- Joins two posts at the top of a sensor rack and carries one edge of a 4 mm acrylic plate.
- Datum: midway between the posts, at their outer face and upper ends.
- The posts are 30 mm angles, 290 mm apart over their outsides. Each has a 4.2 mm hole 133 mm from the middle, 9 mm below the top.
- The plate lies on the rail. Its M4 screws stand 100 mm left and right, 9 mm inside the posts' outer face, with 6 mm bushes that need a firm seat and nuts below.
- An emergency button on the plate is struck downward: up to 92 N reaches this rail, near its middle.
- A laptop starts 33 mm inside the posts' outer face.
- Dry indoor use. Yearly need: 20.

The rail needs an upright face for the posts and a level one for the plate, so I cut it from 20 x 20 x 2 mm angle in 6063-T6. The level leg rests on the posts' ends. A blow on the button therefore goes straight down the posts, and the two rivets only keep the rail in place.

Between the rivets the blow bends the rail with 92 N × 266 mm/4 = 6.1 N·m. The angle's 202 mm³ bears that at 30 MPa.

The level leg reaches 18 mm inside the posts' face, which leaves 15 mm to the laptop. Its two 4.5 mm holes are small enough for the 6 mm bushes to seat round them, and 9 mm from the upright leg's inner face, so a nut has room. The rail is 296 mm long, sawn square, with two 4.2 mm rivet holes, and anodised.

CAD program (FreeCAD, mm):

```python
"""Top rail, drawn about the rack's middle on the floor: the brief's datum lies at (0, -198, 830), z points up and +y into the rack."""

import FreeCAD as App
import Part
from FreeCAD import Vector

UP = Vector(0, 0, 1)
RIGHT = Vector(1, 0, 0)
BACK = Vector(0, 1, 0)
BOTH = (-1, 1)

SHEET = 2
PLATE = 3
CLEAR = {3: 3.4, 4: 4.5, 5: 5.5, 6: 6.6}
RIVET_HOLE = 4.2
RACK_X = 145
RACK_Y = 198
RACK_TOP = 830
LEDGE_ANGLE = 20
ACRYLIC = 4

RAIL_RIVETS = [Vector(i * 133, -RACK_Y - SHEET, RACK_TOP - 9) for i in BOTH]
TOP_Z = RACK_TOP + SHEET + ACRYLIC
TOP_SCREWS = [Vector(i * 200 / 2, -378 / 2, TOP_Z) for i in BOTH]


def span(half):
    return (-half, half)


def holes(d, points, into, depth=8):
    return [Part.makeCylinder(d / 2, depth, p, into) for p in points]


def angle_bar(leg, corner, ways, reach):
    """Equal angle, 2 mm thick: its heel at corner, its legs pointing by the signs in ways."""
    section = [(0, 0), (leg, 0), (leg, SHEET), (SHEET, SHEET), (SHEET, leg), (0, leg)]
    points = [Vector(reach[0], corner[0] + ways[0] * u, corner[1] + ways[1] * v) for u, v in section]
    face = Part.Face(Part.makePolygon(points + points[:1]))
    return face.extrude(RIGHT * (reach[1] - reach[0]))


rail = angle_bar(LEDGE_ANGLE, (-RACK_Y - SHEET, RACK_TOP + SHEET), (1, -1), span(RACK_X + PLATE))
rail = rail.cut(holes(RIVET_HOLE, RAIL_RIVETS, BACK))
rail = rail.cut(holes(CLEAR[4], TOP_SCREWS, UP * -1))

result = rail
Part.show(result)
```
